A mobile robot's chassis has two upright side walls that need tying together at the front. The tie also carries a scanner's bracket and a cable socket. Heights are from the floor and x from the centre line, in mm.

- Walls: inner faces at x ±109, 3 thick, with slots 15.2 high at heights 180 and 208.
- A deck plate lies above, underside at 240.
- Two motors with their levers and leads pass beneath, at x 44 to 104 each side, reaching 160 high.
- Scanner bracket: M4 fixings at x ±22, height 182. The scanner's two leads run back through the tie at x ±66, height 218.
- Socket: 22 barrel on the centre line at height 142, between the motors. Its plug is pulled with up to 50 N.
- Each front caster stands 58 outside its wall and carries up to 280 N in the hardest laden stop, which leans the wall with 16.2 Nm.
- The floor below is mopped at times. Needed: 150 a year.

The motors leave room for a tie only above 160 mm, yet the socket sits at 142 mm. One flat plate does both: a band from 168 to 239 mm, with a 44 mm wide tongue hanging between the motors, 22 mm clear of each.

It is laser-cut from 3 mm S235, like the walls it is welded to, and needs no bend. The welded chassis is painted, since bare S235 would rust over a mopped floor. Tabs reach 2.5 mm into the wall slots and set its height. Two 56 x 46 mm windows pass the scanner's leads and leave strips 12 and 13 mm high. The casters' 16.2 Nm becomes a pull and a push of 16.2 / 0.0585 = 277 N in those strips, about 8 MPa.

The plug's 50 N bends the tongue at its root by 50 x 26 = 1.3 Nm, about 20 MPa. The strips beside the windows carry the pull on to the walls and are stressed more: each lower one takes 50 x 91 / 58.5 / 2 = 39 N, which over 68 mm bends its 13 x 3 mm section by at most 2.6 Nm, about 136 MPa. S235 yields at 235. The bracket's holes are 5.4 mm, for pressed-in M4 nuts, because 3 mm of steel gives a tapped thread only four turns.

CAD program (FreeCAD, mm):

```python
"""Front rib."""

import FreeCAD as App
import Part
from FreeCAD import Vector

SIDES = (1, -1)
MID_Z = 240
CLINCH = {3: (4.2, 6.3, 1.5), 4: (5.4, 7.9, 2), 6: (8.7, 11, 4)}  # shank, body, height
WALL_X = 109
WALL_T = 3
WALL_OUT = WALL_X + WALL_T
RIB_TAB = 15
RIB_TAB_Z, FRONT_RIB_FOOT = (180, 208), 168
FRONT_SOCKET_Z, RIB_TONGUE = 142, 22  # the cable socket stands in a tongue of the rib, between the motors; the tongue's half width
PANEL_HOLE = 22.3
SCANNER_BOLTS = [(-22, 182), (22, 182)]


def plate(x, y, w, h, r=0):
    """A plate of the wall's thickness, centred on x, from y up, with corners of radius r."""
    box = Part.makeBox(w, h, WALL_T, Vector(x - w / 2, y, 0))
    if r:
        box = box.makeFillet(r, [e for e in box.Edges if e.BoundBox.ZLength > WALL_T / 2])
    return box


def circles(points, d):
    return [Part.makeCylinder(d / 2, WALL_T, Vector(x, y, 0)) for x, y in points]


def window(x, y, w, h, r=0):
    return plate(x, y - h / 2, w, h, r)


def rib(foot):
    """A cross rib from the height foot up, with its tabs; y is the height above the floor."""
    body = plate(0, foot, 2 * WALL_X, MID_Z - 1 - foot)
    tabs = [plate(0, z - RIB_TAB / 2, 2 * WALL_OUT - 1, RIB_TAB) for z in RIB_TAB_Z]
    return body.multiFuse(tabs).removeSplitter()


def make_front_rib():
    tongue = plate(0, FRONT_SOCKET_Z - RIB_TONGUE, 2 * RIB_TONGUE, FRONT_RIB_FOOT - FRONT_SOCKET_Z + 2 * RIB_TONGUE, 10)
    part = rib(FRONT_RIB_FOOT).fuse(tongue).removeSplitter()
    cuts = circles([(0, FRONT_SOCKET_Z)], PANEL_HOLE)
    for s in SIDES:
        cuts.append(window(s * 69, 204, 56, 46, 10))
    cuts += circles(SCANNER_BOLTS, CLINCH[4][0])
    return part.cut(cuts)


result = make_front_rib()
Part.show(result)
```
